- For lifting a 20 L spray can, about 22 kg full, off a helicopter by hand.
- Datum: the hinge axis, 11 mm above the can's flat top.
- It swings on a lug moulded on the can: 84 mm wide, 30 mm long, its top 15 mm above the axis. Each end of the lug has a socket for a 6 mm pin, 8 mm deep. Pins are 20 mm long.
- Folded down, it must lie behind the filler cap. The buckle of a lashing strap begins 51.5 mm from the axis.
- Upright, it must leave room for fingers over the lug.
- Allow for a jerk of twice the weight.
- Wet with crop chemicals, in the sun.
- 80 a year.

Twice the weight is about 430 N. Eighty pieces a year don't pay for an injection mould, so the handle is printed in PA12 powder, which is tough and needs no supports.

It is a U, 114 mm wide. Its 14 mm legs pass the lug with 1 mm of play on each side. The handle reaches 50 mm from the axis and so stays 1.5 mm short of the buckle. Upright, that leaves 24 mm between lug and grip: enough for fingers, but snug in thick gloves.

The grip is 11 mm deep in the direction of the pull and 22 mm wide, which spreads the load on the hand. Even with all 430 N at its middle, over 100 mm, the stress is about 27 MPa, with all four rounded edges counted. The two long edges on the lug's side, which the fingers pull on, are rounded to 3 mm: left sharp, they would cut into them under a full can. The rounding runs on through the inner corners and fades out along the legs.

Folded, the grip's lower face rests on the can, so it doesn't hang on the pins and rattle. The pin holes are reamed to 5.92 mm. The pins press into the legs and turn freely in the lug.

The model, in CadQuery:

```python
"""Can handle. About its pivot, folded flat behind the cap; its grip lies on the can."""

import cadquery as cq

SOFT_TIGHT = 0.08
HANDLE_LUG = (84, 30, 26)
HANDLE_Z = 11
HANDLE_PIN = (6, 20)
HANDLE_WIDE, HANDLE_REACH = 114, 50

inside = HANDLE_LUG[0] / 2 + 1

opening = (
    cq.Workplane("XY", origin=(0, -10, 0))
    .box(2 * inside, HANDLE_REACH - 1, 2 * HANDLE_Z, centered=(True, False, True))
    .edges("|Z and >Y")
    .fillet(8)
)
handle = (
    cq.Workplane("XY", origin=(0, -10, 0))
    .box(HANDLE_WIDE, HANDLE_REACH + 11, 2 * HANDLE_Z, centered=(True, False, True))
    .edges("|Z and >Y")
    .fillet(18)
    .cut(opening)
    .edges(cq.selectors.BoxSelector((-1, HANDLE_REACH - 12, -HANDLE_Z - 1), (1, HANDLE_REACH - 10, HANDLE_Z + 1)))
    .fillet(3)  # the fingers pull on these edges
)

side = (
    cq.Workplane("YZ")
    .polyline([
        (-6.5, -6.5),
        (HANDLE_REACH - 20, -6.5),
        (HANDLE_REACH - 12, -HANDLE_Z),
        (HANDLE_REACH, -HANDLE_Z),
        (HANDLE_REACH, HANDLE_Z),
        (HANDLE_REACH - 12, HANDLE_Z),
        (-6.5, 6.5),
    ])
    .close()
    .extrude(HANDLE_WIDE / 2, both=True)
    .edges("|X and <Y")
    .fillet(6)
    .edges("|X and >Y")
    .fillet(4)
    .edges(cq.selectors.NearestToPointSelector((0, HANDLE_REACH - 20, -6.5)))
    .fillet(10)
)
pin = cq.Workplane("YZ").circle((HANDLE_PIN[0] - SOFT_TIGHT) / 2).extrude(HANDLE_WIDE / 2, both=True)

result = handle.intersect(side).cut(pin)
```
